- One on each side of a granulator, these carry the hinge on which its hopper tilts back by 45 degrees. 80 a year.
- Datum: hinge axis; y rearward, z up, in mm.
- Bolted to the outer face of the chamber's side wall, which ends at y -67 and z 31. Its M16 threads are at (-349, -75), (-349, 5), (-231, -75), (-231, 5) and (-117, 5).
- The wall has a 36 mm lifting hole at (-147, -39) that must stay open.
- The hopper's lug, 15 mm thick, turns on a 25 mm pin. The lug's middle lies 13.5 mm inside the wall's outer face, and the pin is held on the arm's side only.
- Nothing may stand above the wall's top.
- Up to 5.2 kN at the pin: half of a 420 kg hopper plus one cylinder.

The pin sticks out of the arm on one side, so what matters is how long it is held. I make the arm 55 mm thick, which grips the 25 mm pin over 2.2 diameters and keeps it from tilting. The bore is H7.

Behind the wall the arm narrows to a neck 67 mm high. 5.2 kN at 73 mm from its root gives only 9 MPa there, so thickness for the pin, not strength, sets the section.

Five 17.5 mm holes spread the screws over 232 mm, and a 40 mm hole leaves the lifting hole free. The top is level with the wall's.

At 19 kg the arm is awkward to hold against a wall while bolting, so two M8 threads in its top edge take lifting eyes. It is milled from S355 plate.

CAD program (build123d, mm):

```python
"""Hinge arm.

The solid's origin lies on the hinge axis: x runs rearward, y up and z through the thickness.
The places below are measured rearward from the rotor's axis and up from the floor; about() moves them to the hinge.
"""

from build123d import *

def about(datum, points):
    return [(p[0] - datum[0], p[1] - datum[1], *p[2:]) for p in points]


def grid(xs, ys):
    return [(x, y) for x in xs for y in ys]


PITCH = {4: 0.7, 5: 0.8, 6: 1, 8: 1.25, 10: 1.5, 12: 1.75, 16: 2, 20: 2.5}
CLEAR = {4: 4.5, 5: 5.5, 6: 6.6, 8: 9, 10: 11, 12: 13.5, 16: 17.5}  # ISO 273, medium
TOP_Z = 1183
SLING_D = 36
HINGE = (681, 1152)
HINGE_PIN_D = 25
HINGE_ARM_T = 55
HINGE_ARM = [(306, 1051), (608, 1051), (608, 1116, 10), (714, 1116), (714, TOP_Z), (306, TOP_Z)]
HINGE_SCREWS = [*grid((332, 450), (1077, 1157)), (564, 1157)]
HINGE_SLING, HINGE_EYE_BOLTS = (534, 1113), (400, 530)
LOW = (Align.CENTER, Align.CENTER, Align.MIN)
UP = (0, 0, 1)
CUT = Mode.SUBTRACT


def outline(corners):
    if sum(a[0] * b[1] - a[1] * b[0] for a, b in zip(corners, [*corners[1:], corners[0]])) < 0:
        corners = corners[::-1]
    with BuildSketch() as sketch:
        Polygon(*[c[:2] for c in corners], align=None)
        for corner in corners:
            if len(corner) > 2:
                fillet(sketch.vertices().sort_by_distance((*corner[:2], 0))[0], corner[2])
    return sketch.sketch


def aim(point, way):
    return Plane(origin=point, z_dir=way).location


def level(points, z):
    return [(p[0], p[1], z) for p in points]


def drill(points, way, diameter, depth):
    with Locations(*[aim(p, way) for p in points]):
        Cylinder(diameter / 2, depth, align=LOW, mode=CUT)


def pierce(points, diameter, thick):
    drill(level(points, 0), UP, diameter, thick)


def tap(points, way, size, depth):
    """A blind thread; its core hole goes three pitches deeper."""
    drill(points, way, size, depth)
    drill(points, way, size - PITCH[size], depth + 3 * PITCH[size])


with BuildPart() as arm:
    extrude(outline(about(HINGE, HINGE_ARM)), HINGE_ARM_T)
    pierce([(0, 0)], HINGE_PIN_D, HINGE_ARM_T)
    pierce(about(HINGE, HINGE_SCREWS), CLEAR[16], HINGE_ARM_T)
    pierce(about(HINGE, [HINGE_SLING]), SLING_D + 4, HINGE_ARM_T)
    tap(level(about(HINGE, grid(HINGE_EYE_BOLTS, (TOP_Z,))), HINGE_ARM_T / 2), (0, -1, 0), 8, 16)

result = arm.part
```
